- Job: connect one supply wire to one contact jaw of a meter socket, 125 A continuous.
- Wire: stranded copper, 6 AWG to 1/0 AWG (4.7 to 9.5 mm across), coming straight down from above. The electrician tightens it from the front with 5.6 N·m.
- Datum: the jaw's screw axis and the front face of the insulating block under the jaw.
- The jaw is tinned bronze, 15 mm wide and 20 mm long. Its seat is 4 mm in front of the block, and an M5 screw clamps jaw and terminal together.
- Walls on the block, about 15.5 mm apart, flank the jaw.
- A plastic guard over the jaw reaches 12.3 mm above the axis and spreads to about 12.9 mm as it snaps on.
- The box's front is 30 mm from the block's face.
- Damp outdoor air behind covers.
- Make 40,000 a year.

The wire needs a deep body and the jaw needs a thin seat, so the lug is L-shaped: a 4 mm tang under the jaw and, above the jaw, a body that stands 20 mm off the block. The body starts 13 mm from the jaw's axis, just clear of the guard.

Its 10.5 mm bore takes the 9.5 mm conductor. An M10 x 1 set screw closes to about 2.2 mm from the bore's floor, so it also grips 6 AWG. The fine pitch gives 5.5 turns in the 5.5 mm of metal above the bore.

At 5.6 N·m the screw presses with about 5.6 / (0.2 x 0.010) = 2,800 N. The walls beside the bore carry that at 2,800 / (4.5 x 15) = 41 MPa, well within 6061-T6. The 15 mm width fits between the block's walls, which take the torque.

The tang carries 125 / (15 x 4) = 2.1 A/mm², or 3.3 A/mm² beside its screw hole.

Lugs are sawn from extruded bar, bored, and milled to form the tang. Tin keeps oxide out of the joints with copper and bronze.

CAD program (OpenSCAD, mm):

```openscad
// Line lug.

$fn = 96;

CLEAR_5 = 5.5;
JAW_L = 20;
LUG_W = 15;
LUG_L = 15;
LUG_H = 20;
LUG_Y = 20.5;
LUG_BORE = 10.5;
LUG_SCREW = 10;
TANG_T = 4;
eps = 0.01;

heel = LUG_Y + LUG_L / 2;
back = LUG_Y - LUG_L / 2;
toe = -JAW_L / 2;
axis = TANG_T + LUG_BORE / 2;

module lug() {
    difference() {
        rotate([90, 0, 90])
            linear_extrude(LUG_W, center = true)
                polygon([
                    [toe, 0], [heel, 0], [heel, LUG_H],
                    [back, LUG_H], [back, TANG_T], [toe, TANG_T]
                ]);

        translate([0, 0, -eps])
            cylinder(d = CLEAR_5, h = TANG_T + 2 * eps);

        translate([0, LUG_Y, axis]) {
            rotate([90, 0, 0])
                cylinder(d = LUG_BORE, h = LUG_L + 2 * eps, center = true);
            cylinder(d = LUG_SCREW, h = LUG_H);
        }
    }
}

lug();
```
